Needed: a lid that seals a wide freeze-drying flask and joins it to a tube.

- Flask: glass, 100 mm outside at the mouth, 3.5 mm wall, straight-sided there.
- Tube: 19.05 mm outside, 1.2 mm wall, pushed in from the other side on the same axis.
- An aluminium disc, 100 mm across and 3 mm thick with a 12 mm centre hole, is built in to carry the load.
- Load: vacuum inside, so the air presses on the lid with 0.1 x π x 50² = 785 N, which must reach the flask's rim.
- It goes on and off by hand, and must hold before there is any vacuum.
- Water vapour and dilute acetonitrile; washed and autoclaved.
- One in each machine, 300 a year.

The lid has to be soft where it seals and stiff where the air presses, so rubber is moulded round the disc. Neoprene stands the vapour, and compression moulding suits a thick part at this volume.

The disc reaches as far out as the glass, so the 785 N passes straight into the flask's rim through 2.5 mm of rubber. Its centre hole is 3 mm smaller than the rubber's 15 mm hole. The bare ring this leaves is where two mould pins clamp the disc.

The flask's seat is 98 mm wide and 13 mm deep, so it squeezes the glass by 2 mm on diameter and holds without vacuum. The neck's bore is 17.5 mm for the 19.05 mm tube, 18 mm deep, and ends in a shoulder that stops the tube.

Both mouths flare over 3 mm, so that flask and tube start easily. The rim is 112 mm across, which leaves 7 mm of rubber round the seat.

CAD program (CadQuery, mm):

```python
"""Wide flask cap."""

import cadquery as cq

SOCKET = 18
SQUEEZED = 17.5
WIDE_FLASK_D = 100
CAP_T = 8
CAP_NECK = 16
CAP_RIM = 21
DISC_Z, DISC_T, DISC_BORE, LEAD_IN = 2.5, 3, 12, 1.5

BORE = SQUEEZED / 2


def cap_disc(d):  # moulded into the cap, it carries the vacuum to the flask's rim
    return cq.Workplane("XY").circle(d / 2).circle(DISC_BORE / 2).extrude(DISC_T)


d = WIDE_FLASK_D

r, top, neck = d / 2, CAP_NECK - SOCKET, BORE
cap = (
    cq.Workplane("XZ")
    .polyline([(neck, 2 * LEAD_IN - SOCKET), (neck + LEAD_IN, -SOCKET), (16, -SOCKET), (16, top), (r + 6, top + 3), (r + 6, CAP_RIM), (r + 1, CAP_RIM),
               (r - 1, CAP_RIM - 2 * LEAD_IN), (r - 1, CAP_T), (7.5, CAP_T), (7.5, 0), (neck, 0)])
    .close()
    .revolve(360, (0, 0, 0), (0, 1, 0))
)
cap = cap.edges("%CIRCLE").filter(lambda e: e.radius() > r + 5).sort(lambda e: e.Center().z)[0].fillet(2)
cap = cap.cut(cap_disc(d).translate((0, 0, DISC_Z)))

result = cap
```
